- Boxes in a bench-top moving table. Heights are from the bench; x right, y rear from the centre.
- Table: 250 mm square, underside at 127, perhaps turned 3° while the cover lifts over it. Its carriers reach 107.5 from the centre lines and 122 high; 25 mm must stay free beside them.
- Contents: up to 109 high, 184 out to front and rear.
- Floor's side flanges: outer faces at x ±188.2. M3 threads right at y ±103, height 24.5; left at y -174, -69, 90, height 72.
- Rear socket panel: face at y 188.5, x 52 to 120, up to 58; sockets at x 64, 86, 108, height 45.
- Left controls, height 72: 45 mm disc at y -140, 18 mm button at y -91.
- Foot bars: 20 wide at x ±141, tops at 30, passing front and rear.
- Must come off with everything still wired. Public use; 60 a year, no dies.

Two needs fix the opening. The carriers plus 25 mm ask for 132.5 mm from the centre, and the table turned by 3° spans 262.6 mm. A 265 mm square serves both.

Without dies, this is one laser-cut blank of 1.5 mm DC01 with four walls bent down, 380 mm square outside. The top lies at 115 mm: its inside clears the contents by 4.5, and the table passes 12 above it. Front and rear walls reach over the side walls' ends, and the seams are welded and ground flush.

To lift off past wired controls, the windows are open at the lower edge: 88 mm wide on the left, 64 at the rear, where the panel overlaps the window by 2 on each side and at the top. Notches 22 wide straddle the foot bars. The M3 screws get 3.8 mm holes. Cut edges are broken by 0.25, by hand, as the piece is too large to tumble.

The model, in CadQuery:

```python
"""Cover. z = 0 is the lower edge."""

import cadquery as cq

SHEET_EDGE = 0.25  # cover and floor are too large to tumble: their cut edges are broken so much by brushing

FOOT_H = 10
BAR = 20
BAR_X = 141
BAR_TOP = FOOT_H + BAR
COVER, COVER_H, COVER_Z, OPENING = 380, 95, 20, 265
COVER_T, COVER_R, COVER_SEAM = 1.5, 1.5, 0.4
COVER_INSIDE = COVER / 2 - COVER_T
COVER_FLAT = COVER_INSIDE - COVER_R  # where the bends begin
COVER_RELIEF, COVER_HOLE = 0.8, 3.8
COVER_NOTCH_W, COVER_NOTCH_H = BAR + 2, BAR_TOP + 1 - COVER_Z
COVER_SCREW_Y, COVER_SCREW_Z = 103, 24.5
REAR_WINDOW, SIDE_WINDOW = (54, 118, 56), (-165, -77, 97)  # from, to and top, over the two panels
SIDE_SCREW_YS, BUTTON_Z = (-174, -69, 90), 72
UP = (True, True, False)


def bent_block(width, height, r):
    """A block as long as the bends, with its upper long edges rounded."""
    return cq.Workplane("XY").box(2 * COVER_FLAT, width, height, centered=UP).edges("|X and >Z").fillet(r)


def break_edges(sheet, t):
    """Both sides of a bent sheet's cut edges, but for the short ones in its reliefs."""
    return (
        sheet.edges("%LINE")
        .filter(lambda edge: edge.Length() > 3 * t)
        .filter(lambda edge: abs(edge.Length() - 2 * COVER_FLAT) > 0.01)  # the bend lines stay
        .chamfer(SHEET_EDGE)
    )


# The corner seams are welded and ground flush; they are drawn without their beads
wall = COVER_H - COVER_T - COVER_R
channel = bent_block(COVER, COVER_H, COVER_R + COVER_T).cut(
    bent_block(2 * COVER_INSIDE, COVER_H - COVER_T, COVER_R)
)
cover = channel.union(channel.rotate((0, 0, 0), (0, 0, 1), 90))

# Below the reliefs the walls run on to the corners
middle = COVER_INSIDE + COVER_T / 2
cover = cover.union(
    cq.Workplane("XY")
    .pushPoints([(0, -middle), (0, middle)])
    .box(COVER, COVER_T, wall - COVER_RELIEF, centered=UP)
).union(
    cq.Workplane("XY")
    .pushPoints([(-middle, 0), (middle, 0)])
    .box(COVER_T, 2 * (COVER_INSIDE - COVER_SEAM), wall - COVER_RELIEF, centered=UP)
)

cover = cover.cut(
    cq.Workplane("XY", origin=(0, 0, wall)).rect(OPENING, OPENING).extrude(2 * (COVER_H - wall))
)
cover = cover.cut(
    cq.Workplane("XY")
    .rarray(2 * BAR_X, 2 * COVER_INSIDE, 2, 2)
    .rect(COVER_NOTCH_W, 4 * COVER_T)
    .extrude(COVER_NOTCH_H)
)

start, end, top = REAR_WINDOW
cover = cover.cut(
    cq.Workplane("XY")
    .center((start + end) / 2, COVER_INSIDE)
    .rect(end - start, 4 * COVER_T)
    .extrude(top - COVER_Z)
)
start, end, top = SIDE_WINDOW
cover = cover.cut(
    cq.Workplane("XY")
    .center(-COVER_INSIDE, (start + end) / 2)
    .rect(4 * COVER_T, end - start)
    .extrude(top - COVER_Z)
)

cover = break_edges(cover, COVER_T)

# Two screws low on the right, in the floor's flange, and three on the left, in the control panel
cover = cover.cut(
    cq.Workplane("YZ", origin=(COVER / 2, 0, 0))
    .pushPoints([(s * COVER_SCREW_Y, COVER_SCREW_Z - COVER_Z) for s in (-1, 1)])
    .circle(COVER_HOLE / 2)
    .extrude(-COVER_T)
)
cover = cover.cut(
    cq.Workplane("YZ", origin=(-COVER / 2, 0, 0))
    .pushPoints([(y, BUTTON_Z - COVER_Z) for y in SIDE_SCREW_YS])
    .circle(COVER_HOLE / 2)
    .extrude(COVER_T)
)

result = cover
```
